In an injector, this bracket joins a small motor and the lifting belt to a moulded carriage. The datum is the motor's horizontal axis at its front face; the body lies to the left. The motor is NEMA 11 (23 mm hole square, 22 mm pilot) and must shift 1 mm up or down to tension its own belt. The carriage offers two screw bosses, 15.5 mm left, and two 3 mm pegs, 8 mm left, at 23 and 47 mm below the axis; their seat lies in the axis's vertical plane. The lifting belt's clamp sits 16 mm left, 41.5 mm in front and 1 mm below the axis, on two screws 12 mm apart from front to back, and pulls vertically with up to 55 N. At the top of travel a buffer, 9 mm in front, meets it 44 mm above the axis, and a magnet, 6 mm behind, holds it across 2 mm; both are 8.5 mm left. Make 4,000 a year.

The holding magnet needs iron to pull on, and the faces lie in three directions, so this is one bent piece of 2 mm DC01 steel, laser-cut and zinc plated.

The motor plate has upright slots for pilot and screws, 2 mm longer than wide, for the belt's adjustment. Below it, a flange 34 mm high bends onto the carriage. One peg has a round hole and the other an upright slot, so the spacing can vary. The lower peg, in the round hole, carries the vertical force; the upper one only stops the bracket from turning, and the screws clamp.

The arm to the lifting belt is 20 mm high. The belt pulls 18.5 mm in front of its cross run, a twist of 55 x 18.5 = 1,020 N mm, or 3T/bt² = 38 MPa on the 20 x 2 mm section. The arm's first bend runs on down the leg as a lip, which stiffens the way past the motor.

A 30 mm wide tab bends over at the top. It meets the buffer, and lies under the magnet with 2 mm between them.

The part in CadQuery (millimetres):

```python
"""Motor bracket. Carries the plunger motor; its arm reaches forward to the carriage belt, and its top tab meets the buffer and faces the parking magnet.

The origin is the injector's, not the motor's: the motor's axis meets its front face at x = 13, y = 40, z = 310. Right is +x, the front is -y and up is +z."""

import math
import cadquery as cq

M25_CLEAR = 2.8
CARRIAGE_UP = 40
LIFT_X = -13
LIFT_BELT_Y = -1.5
PLUNGER_FACE_X = 13
PLUNGER_BELT_Y = 40
PLUNGER_MOTOR_Z = 310
FRAME_TOP = 400
BRACKET_T = 2
CORNER_R = 2
BUFFER = (10, 6)
BRACKET, BRACKET_LEG, BRACKET_FLANGE = (24, 54, 294, 332), (24, 33.5, 258, 296), (-6.5, 40, 258, 292)  # flange: to x, seat y, z0, z1
BRACKET_ROWS, BRACKET_SCREW_X, PEG_X, PEG, PEG_PLAY = (263, 287), -2.5, 5, (3, 2.5), 0.1
STOP_TAB_X, BELT_TAKE_UP = -2, 1  # the plunger motor shifts so far each way, to tension its belt
ARM_Z, ARM_Y, ARM_END_Y = (303, 323), 17, -11
LIP_X, RELIEF_R = 4, 0.8  # the arm's first bend runs on down the leg, as a lip that carries the belt's pull past the motor
CLAMP_PITCH = 12
CLAMP_Z = 309
PLUNGER_MOTOR_PITCH, PLUNGER_MOTOR_PILOT = 23, 22
BELT_PITCH, BELT_BACK = 2, 0.38
LIFT_DRIVE_TEETH = 30


def level(z):
    """Plan (x, y); pads rise."""
    return cq.Workplane("XY", origin=(0, 0, z))


def front(y):
    """Front view (x, z); pads come forward."""
    return cq.Workplane("XZ", origin=(0, y, 0))


def side(x):
    """Side view (y, z); pads go to the right."""
    return cq.Workplane("YZ", origin=(x, 0, 0))


def plate(y0, y1, z0, z1):
    return side(PLUNGER_FACE_X).moveTo((y0 + y1) / 2, (z0 + z1) / 2).rect(y1 - y0, z1 - z0).extrude(BRACKET_T)


def bent(strip, path, thick, width):
    """A strip whose middle follows the path, with bends of one thickness inside."""
    radius = 1.5 * thick
    # up the left side of the path, then back down the other
    for route in (path, path[::-1]):
        points = [cq.Vector(*p) for p in route]
        ways = [(b - a).normalized() for a, b in zip(points, points[1:])]
        lefts = [cq.Vector(-w.y, w.x) * (thick / 2) for w in ways]
        start, end = points[0] + lefts[0], points[-1] + lefts[-1]
        strip = strip.lineTo(start.x, start.y) if strip.ctx.pendingEdges else strip.moveTo(start.x, start.y)
        for i, corner in enumerate(points[1:-1]):
            a = corner - ways[i] * radius + lefts[i]
            b = corner + ways[i + 1] * radius + lefts[i + 1]
            strip = strip.lineTo(a.x, a.y).tangentArcPoint((b.x, b.y), relative=False)
        strip = strip.lineTo(end.x, end.y)
    return strip.close().extrude(width)


def around(middle, size):
    return middle - size / 2, middle + size / 2


def square(u, v, pitch):
    return [(a, b) for a in around(u, pitch) for b in around(v, pitch)]


PLUNGER_SCREWS = square(PLUNGER_BELT_Y, PLUNGER_MOTOR_Z, PLUNGER_MOTOR_PITCH)
ARM_X = LIFT_X + LIFT_DRIVE_TEETH * BELT_PITCH / (2 * math.pi) + BELT_BACK
BRACKET_SCREWS, PEGS = ([(x, z) for z in BRACKET_ROWS] for x in (BRACKET_SCREW_X, PEG_X))
STOP_TAB_Z = FRAME_TOP - BUFFER[1] - CARRIAGE_UP
CLAMP_SCREWS = [(y, CLAMP_Z) for y in around(LIFT_BELT_Y, CLAMP_PITCH)]

x, (end, seat, z0, z1) = PLUNGER_FACE_X + BRACKET_T / 2, BRACKET_FLANGE

flange = bent(level(z0), [(x, BRACKET_LEG[0]), (x, seat - BRACKET_T / 2), (end, seat - BRACKET_T / 2)], BRACKET_T, z1 - z0)
arm = bent(
    level(ARM_Z[0]),
    [(x, BRACKET[0] + 1), (x, ARM_Y), (ARM_X + BRACKET_T / 2, ARM_Y), (ARM_X + BRACKET_T / 2, ARM_END_Y)],
    BRACKET_T,
    ARM_Z[1] - ARM_Z[0],
)
lip = bent(level(z0), [(x, BRACKET[0] + 1), (x, ARM_Y), (LIP_X, ARM_Y)], BRACKET_T, ARM_Z[0] - z0)
stop_tab = bent(
    front(BRACKET[1]),
    [(x, BRACKET[3] - 1), (x, STOP_TAB_Z - BRACKET_T / 2), (STOP_TAB_X, STOP_TAB_Z - BRACKET_T / 2)],
    BRACKET_T,
    BRACKET[1] - BRACKET[0],
)

bracket = plate(*BRACKET).union(plate(*BRACKET_LEG)).union(flange).union(arm).union(lip)
bracket = bracket.edges(cq.selectors.NearestToPointSelector((LIP_X, ARM_Y, ARM_Z[0]))).fillet(CORNER_R)
bracket = bracket.edges(
    cq.selectors.NearestToPointSelector((x, BRACKET_LEG[1], z1))
    + cq.selectors.NearestToPointSelector((x, BRACKET_LEG[1], BRACKET[2]))
).fillet(RELIEF_R)
bracket = bracket.union(stop_tab)

for d, places in ((PLUNGER_MOTOR_PILOT + 0.2, [(PLUNGER_BELT_Y, PLUNGER_MOTOR_Z)]), (M25_CLEAR, PLUNGER_SCREWS)):
    bracket = bracket.cut(side(PLUNGER_FACE_X).pushPoints(places).slot2D(d + 2 * BELT_TAKE_UP, d, 90).extrude(BRACKET_T))
bracket = (
    bracket
    .cut(front(seat).pushPoints(BRACKET_SCREWS).circle(3.2 / 2).extrude(BRACKET_T))
    .cut(front(seat).pushPoints([PEGS[0]]).circle((PEG[0] + PEG_PLAY) / 2).extrude(BRACKET_T))
    .cut(front(seat).pushPoints([PEGS[1]]).slot2D(PEG[0] + 0.6, PEG[0] + PEG_PLAY, 90).extrude(BRACKET_T))
    .cut(side(ARM_X).pushPoints(CLAMP_SCREWS).circle(3.2 / 2).extrude(BRACKET_T))
)

result = bracket
```
